Two inductive sensors ride on a moving column and must both see metal at each end of its travel, and only there. This part is the target; one is fixed near each end, 24 a year in all.

Depths run back from the fixed beam's rear face, heights from its lower edge, X from the middle of the part's two M5 screws.

- The screws pass through the beam at X ±22, height 32, and through this part into a tapped bar behind it, 64 mm wide, 15 high and 5 thick. The part must adjust sideways by a few millimetres.
- At either end of travel, sensor A (18 mm across, range 8 mm) is at X −17, depth 76, with its face 6 mm below the edge. Sensor B (20 mm wide, range 10 mm) is at X +22, depth 98 to 115, with its face 5 mm below.
- Both may be covered together only in the last 20 mm of travel.
- The column's face passes at depth 115, and a belt grip passes at height 55. A 3 mm sheet screwed to the column's face passes at depth 112, up to height 20; its screw heads stand out to depth 109, at heights 6 to 16.
- The only load is its own weight.

The sensors look upward, so the target is a flat steel shelf level with the beam's edge. That leaves gaps of 6 and 5 mm, inside both ranges. A simple angle does it: 4 mm S235, laser cut, folded once and zinc plated.

Width is the size that matters. To cover both sensors fully at the end, the plate must reach at least 32 mm from its middle. To keep sensor A from joining in more than 20 mm early, it must reach less than 37. I take 35 mm each way, so the two overlap for the last 13 mm at one end and 18 at the other.

The shelf is 108 mm deep. It covers sensor A and most of sensor B, and stays 4 mm off the sheet on the passing column, whose screw heads pass 2 mm above the shelf's top. The upright leg is 42 mm high, 13 below the belt grip. Its 14 mm slots give about 4 mm of adjustment each way.

The part in CadQuery (millimetres):

```python
"""Flag."""

import cadquery as cq

TUBE = 65
BRACKET_T = 4
BEAM_EDGE = 1698
RAIL_PAD = (25, 8)
GUIDE_H = 30
BRACKET_SCREWS = 22
FLAG_SCREW_Z = 1730
PLATE_T = 12
RAIL_Y = TUBE + RAIL_PAD[1]
WEB_Y = RAIL_Y + GUIDE_H + PLATE_T
BOTH = (-1, 1)
CLEAR = {3: 3.4, 4: 4.5, 5: 5.5, 6: 6.6, 8: 9, 10: 11, 12: 13.5}

part = (
    cq.Workplane("YZ", origin=(-35, 0, 0))
    .polyline([
        (0, 42),
        (0, 0),
        (WEB_Y - 7, 0),
        (WEB_Y - 7, BRACKET_T),
        (BRACKET_T, BRACKET_T),
        (BRACKET_T, 42),
    ])
    .close()
    .extrude(70)
    .edges(cq.selectors.NearestToPointSelector((0, BRACKET_T, BRACKET_T)))
    .fillet(BRACKET_T)
    .edges("|X and <Y and <Z")
    .fillet(2 * BRACKET_T)
)

slots = (
    cq.Workplane("XZ", origin=(0, BRACKET_T, 0))
    .pushPoints([(s * BRACKET_SCREWS, FLAG_SCREW_Z - BEAM_EDGE) for s in BOTH])
    .slot2D(14, CLEAR[5])
    .extrude(BRACKET_T)
)

result = part.cut(slots)
```
